The piston here drives a clamp rod that also turns, in a 40 mm bore with air up to 0.7 MPa on either side. Heights start at the face that stops on the cover.

The rod has a 22 mm head threaded M22 × 1, with its top at 5.5 mm and a 16 mm shank above; the joint must be airtight. The cover's 30 mm boss meets the piston at zero, and the cover around it lies at least 2 mm lower. At the other end of the 26 mm stroke the piston meets a flat roof at 11.5 mm, with a 19 mm opening in its middle for the bush that guides the rod. Air enters through that roof 15.5 mm off the axis, and must get in even when the two touch.

An arm on the rod presses the piston against the bore with about 1.1 kN, so guide it as low as you can. A weak cam turns it from 0.15 MPa up: keep seal drag small. Seals must be catalogue sizes. Make 6,000 a year.

I turn the piston from 6061-T6, 39.5 mm across, so that it never touches the bore itself. A split 37 × 40 × 4 guide ring takes the side load, at 1,100 / (40 × 4) = 7 MPa. To get it low, a skirt hangs 1.4 mm below the stop face. Its 32 mm inside clears the boss by 1 mm, and its edge stays at least 0.6 mm above the cover.

The piston screws down until its inner shoulder sits on the rod's head, so the clamping force goes through that face and not the thread. A 15.5 × 1.5 O-ring seals the shank.

The outer seal is a 35 × 2.5 O-ring in a groove 35.6 mm at its floor. That squeezes it by 12 per cent, little enough for the cam to turn.

Only a 23 mm crown, 0.6 mm high, meets the roof; air spreads over the rest. Two 4 mm holes, 28 mm apart, take a pin spanner.

The model, in build123d:

```python
"""Piston."""

import math
from build123d import *

BORE = 40  # fine-bored, hard-anodised and greased
ROD = 16
EDGE = 0.3
DRILL_POINT = 140
RELIEF_W, RELIEF_DEPTH = 1.5, 0.15  # behind the fine threads
BOSS_D = 30
RING_GROOVE_W = 2
SPANNER_D = 4
SPANNER_DEPTH = 4
PISTON_D, PISTON_H = BORE - 0.5, 11.5
SKIRT_BORE, SKIRT_H = BOSS_D + 2, 1.4  # it carries the band low, far from the bush, and clears the cover
CROWN_D, CROWN_H = 23, 0.6  # lets the air in at the top of the stroke
BAND_Z, BAND_W, BAND_GROOVE_D = 1 - SKIRT_H, 4.1, 37
PISTON_SEAL_Z, PISTON_SEAL_W, PISTON_SEAL_D = 6.5, 3.3, 35.6  # the light squeeze of an air piston, 12 per cent, since the cam must turn it
PISTON_THREAD, PISTON_SEAT = 22, 5.5  # it screws down onto the rod's head, which takes the clamping force
ROD_RING_Z, ROD_RING_D = 7.7, 18.3
PISTON_HOLE_PITCH = 28


def point_length(d):
    return d / 2 / math.tan(math.radians(DRILL_POINT / 2))


def turned(outline, mode=Mode.ADD):
    """Revolves an outline of (radius, z) about Z."""
    with BuildSketch(Plane.XZ) as section:
        Polygon(*outline, align=None)
    revolve(section.sketch, Axis.Z, mode=mode)


def groove(d0, d1, z, width):
    """Cuts a square ring groove between two diameters, from z upward."""
    turned([(d0 / 2, z), (d1 / 2, z), (d1 / 2, z + width), (d0 / 2, z + width)], Mode.SUBTRACT)


def drilled(face, d, depth):
    """A blind hole with the drill's point, into a plane whose normal points out of the work."""
    with BuildSketch(Plane(face.origin, x_dir=face.x_dir, z_dir=face.y_dir)) as section:
        Polygon((0, 0), (d / 2, 0), (d / 2, depth), (0, depth + point_length(d)), align=None)
    revolve(section.sketch, Axis(face.origin, face.z_dir), mode=Mode.SUBTRACT)


def rim(part, d, z):
    """The circular edge of that diameter at that height."""
    return [e for e in part.edges().filter_by(GeomType.CIRCLE) if abs(e.radius - d / 2) < 1e-3 and abs(e.arc_center.Z - z) < 1e-3]


top = PISTON_H - CROWN_H
with BuildPart() as piston:
    turned([(PISTON_THREAD / 2, 0), (SKIRT_BORE / 2, 0), (SKIRT_BORE / 2, -SKIRT_H), (PISTON_D / 2, -SKIRT_H),
            (PISTON_D / 2, top), (CROWN_D / 2, top), (CROWN_D / 2, PISTON_H),
            (ROD / 2, PISTON_H), (ROD / 2, PISTON_SEAT), (PISTON_THREAD / 2, PISTON_SEAT)])
    chamfer(rim(piston, PISTON_D, top) + rim(piston, PISTON_D, -SKIRT_H), EDGE)
    chamfer(rim(piston, ROD, PISTON_H) + rim(piston, ROD, PISTON_SEAT), EDGE)
    groove(PISTON_THREAD - 1, PISTON_THREAD + 2 * RELIEF_DEPTH, PISTON_SEAT - RELIEF_W, RELIEF_W)
    groove(BAND_GROOVE_D, BORE, BAND_Z, BAND_W)
    groove(PISTON_SEAL_D, BORE, PISTON_SEAL_Z, PISTON_SEAL_W)
    groove(ROD - 1, ROD_RING_D, ROD_RING_Z, RING_GROOVE_W)
    for x in (-PISTON_HOLE_PITCH / 2, PISTON_HOLE_PITCH / 2):
        drilled(Plane.XY.shift_origin((x, 0, 0)).offset(top), SPANNER_D, SPANNER_DEPTH)

result = piston.part
```
